A servo motor's power receptacle has to stand clear of the motor body, with its wires folded underneath. Design the piece that carries it. The datum is the body's flat top, at the centre of the screw pattern.

- Below: four M3 screws at 45.6 mm across and 25.4 mm along. The flat is 53.8 mm wide.
- Wires rise through a 26 x 14 mm slot centred 7.5 mm to the rear. A silicone bush lines the slot; its lip, 29 x 17 mm, lies on the flat and is 1 mm high. An earth lug with its screw, 4.6 mm high, stands 6.5 mm to the front and 11.5 mm aside.
- Above: a receptacle with a 38.1 mm square flange on a 1 mm rubber gasket, M3 screws on a 29.4 mm square and a tail 28.4 mm across. Its contacts reach 10.2 mm below the top face. Each power lead has 60 mm of spare length to fold.
- Seal below: a rubber frame 39 x 41.5 mm, 1.5 mm thick.
- It must be earthed through the body and keep out coolant.
- The top face may be up to 35 mm high; 20,000 are needed a year.

A hollow box with screw bosses, wanted in this number, suits a die casting in A380. Only its two end faces, the gasket recess and the screw holes are machined.

The top stands at 24.5 mm. That leaves 14.3 mm between the contacts and the body for the folded leads. The walls are nominally 3 mm. The core is cross-shaped, so each corner keeps solid metal for a receptacle thread 7 mm deep. The core has 2 degrees of draft and the outside walls 1 degree.

Underneath, a recess 40 mm wide and 1.2 mm deep takes the 1.5 mm frame and squeezes it by 0.3 mm. The two lands beside it sit metal to metal on the body. They stop the squeeze at that value, and they stay bare to earth the piece. The recess also keeps the corner bosses 0.2 mm above the bush's lip. The foot is 52 mm wide, inside the flat, with sunk ledges for the screw heads and a low rim round each corner.

The part in build123d (millimetres):

```python
"""Pedestal. It is screwed down on two bare lands, which set the gasket's squeeze and earth it."""

from math import radians, tan
from build123d import *

STOCK = 0.5
CORE_DRAFT = 3
ROOT_R = 0.8
PITCH = {2.5: 0.45, 3: 0.5, 4: 0.7, 5: 0.8, 6: 1}
CLEAR = {2.5: 2.7, 3: 3.4, 4: 4.5, 5: 5.5, 6: 6.6}
LONG_DRAFT = 1
PEDESTAL_H = 24.5
PEDESTAL_W = 39.5
PEDESTAL_L = 41.5
PEDESTAL_WALL = 3
FOOT_W, FOOT_L, FOOT_T, FOOT_SCREWS = 52, 43, 3.8, (45.6, 25.4)
FOOT_RIM_W, FOOT_RIM_L, FOOT_RIM_H, PEDESTAL_EDGE_R = 2, 5, 1.2, 1.5
PANEL_L, PANEL_PROUD, PANEL_H, BUTTRESS_L, BUTTRESS_H = 16, 2, 23.5, 10, 10
SHELL_SCREWS = 29.4
SHELL_HOLE = 29.5
RECESS_W = 40
RECESS_DEPTH = 1.2


def corners_of(w, h):
    return [(w / 2, h / 2), (-w / 2, h / 2), (-w / 2, -h / 2), (w / 2, -h / 2)]


def lean(height, angle):
    return height * tan(radians(angle))


SHELL_HOLES = corners_of(SHELL_SCREWS, SHELL_SCREWS)
FOOT_HOLES = corners_of(*FOOT_SCREWS)


def outline(corners, plane=Plane.XY):
    """A face through corners (x, y), or (x, y, radius) where they are rounded."""
    with BuildSketch(plane) as sketch:
        Polygon(*[c[:2] for c in corners], align=None)
        for radius in sorted({c[2] for c in corners if len(c) > 2}):
            spots = [Vector(c[:2]) for c in corners if c[2:] == (radius,)]
            fillet([v for v in sketch.vertices() if any((Vector(v) - s).length < 1e-4 for s in spots)], radius)
    return sketch.sketch


def section(corners):
    """Half a section (radius, z), to be revolved."""
    return outline(corners, Plane.XZ)


def drill_depth(d, thread):
    return thread + 2 * PITCH[d]


def tapped(d, thread):
    """A blind thread below z = 0, with the tap drill's run-out and point."""
    core, depth = (d - PITCH[d]) / 2, drill_depth(d, thread)
    with BuildPart() as hole:
        revolve(section([(0, 0), (d / 2, 0), (d / 2, -thread), (core, -thread), (core, -depth), (0, -depth - lean(core, 31))]), Axis.Z)
    return hole.part


def peg(d, z0, z1, draft=CORE_DRAFT):
    """A boss or core pin, d across at z0, that narrows toward z1."""
    with BuildPart() as pin:
        revolve(section([(0, z0), (d / 2, z0), (d / 2 - lean(abs(z1 - z0), draft), z1), (0, z1)]), Axis.Z)
    return pin.part


SHELL_THREAD = 7


def cross_corners(w, l):
    """A cross, w and l from its middle to its ends, that leaves a boss for each screw of a receptacle."""
    boss = SHELL_SCREWS / 2 - 3
    quarter = [(w, boss, 1.5), (boss, boss, 1.5), (boss, l, 1.5)]
    return [(sx * x, sy * y, r) for sx, sy in ((1, 1), (-1, 1), (-1, -1), (1, -1)) for x, y, r in quarter[::sx * sy]]


def pedestal_core():
    base = Plane.XY.offset(-STOCK)
    with BuildPart() as core:
        extrude(outline(cross_corners(PEDESTAL_W / 2 - PEDESTAL_WALL, PEDESTAL_L / 2 - PEDESTAL_WALL), base), amount=PEDESTAL_H + STOCK - PEDESTAL_WALL, dir=(0, 0, 1))
        draft(core.faces().filter_by(Axis.Z, reverse=True), base, 2)
        fillet(core.edges().group_by(Axis.Z)[-1], ROOT_R)
    return core.part


def foot_ledges():
    """What is sunk in the foot for the screws' heads; it leaves a rim round each corner."""
    w, l, floor = FOOT_W / 2, FOOT_L / 2, Plane.XY.offset(FOOT_T)
    quarter = [(w + 2, l - FOOT_RIM_L), (w - FOOT_RIM_W, l - FOOT_RIM_L, 0.6), (w - FOOT_RIM_W, l - FOOT_RIM_W, 1.2)]
    corners = [(sx * x, sy * y, *r) for sx, sy in ((1, 1), (-1, 1), (-1, -1), (1, -1)) for x, y, *r in quarter[::sx * sy]]
    with BuildPart() as ledges:
        extrude(outline(corners, floor), amount=FOOT_RIM_H + 1, dir=(0, 0, 1))
        draft(ledges.faces().filter_by(Axis.Z, reverse=True), floor, -CORE_DRAFT)
    return ledges.part


def cast_pedestal():
    base, height = Plane.XY.offset(-STOCK), PEDESTAL_H + 2 * STOCK
    with BuildPart() as casting:
        with BuildSketch(base):
            RectangleRounded(FOOT_W, FOOT_L, 3)
        extrude(amount=FOOT_T + FOOT_RIM_H + STOCK, taper=CORE_DRAFT)
        add(foot_ledges(), mode=Mode.SUBTRACT)
        with BuildSketch(base):
            RectangleRounded(PEDESTAL_W + 2 * PANEL_PROUD, PANEL_L, 1.2)
        extrude(amount=PANEL_H + STOCK, taper=LONG_DRAFT)
        fillet(casting.edges().group_by(Axis.Z)[-1], 0.6)
        with BuildSketch(base):
            RectangleRounded(PEDESTAL_W, PEDESTAL_L, 3)
        extrude(amount=height, taper=LONG_DRAFT)
        fillet(casting.edges().group_by(Axis.Z)[-1], PEDESTAL_EDGE_R)
        with BuildSketch(base):
            RectangleRounded(FOOT_W - 2, BUTTRESS_L, 1)
        with BuildSketch(Plane.XY.offset(BUTTRESS_H)):
            RectangleRounded(FOOT_W - 5.5, BUTTRESS_L - 1, 1)
        loft(ruled=True)
        add(pedestal_core(), mode=Mode.SUBTRACT)
        add(peg(SHELL_HOLE + 0.4, PEDESTAL_H - PEDESTAL_WALL, PEDESTAL_H + STOCK), mode=Mode.SUBTRACT)
    return casting.part


with BuildPart() as pedestal:
    add(cast_pedestal())
    split(bisect_by=Plane.XY, keep=Keep.TOP)
    Box(RECESS_W, 2 * FOOT_L, 2 * RECESS_DEPTH, mode=Mode.SUBTRACT)
    split(bisect_by=Plane.XY.offset(PEDESTAL_H), keep=Keep.BOTTOM)
    with Locations(FOOT_HOLES):
        Hole(CLEAR[3] / 2)
    with Locations([(x, y, PEDESTAL_H) for x, y in SHELL_HOLES]):
        add(tapped(3, SHELL_THREAD), mode=Mode.SUBTRACT)

result = pedestal.part
```
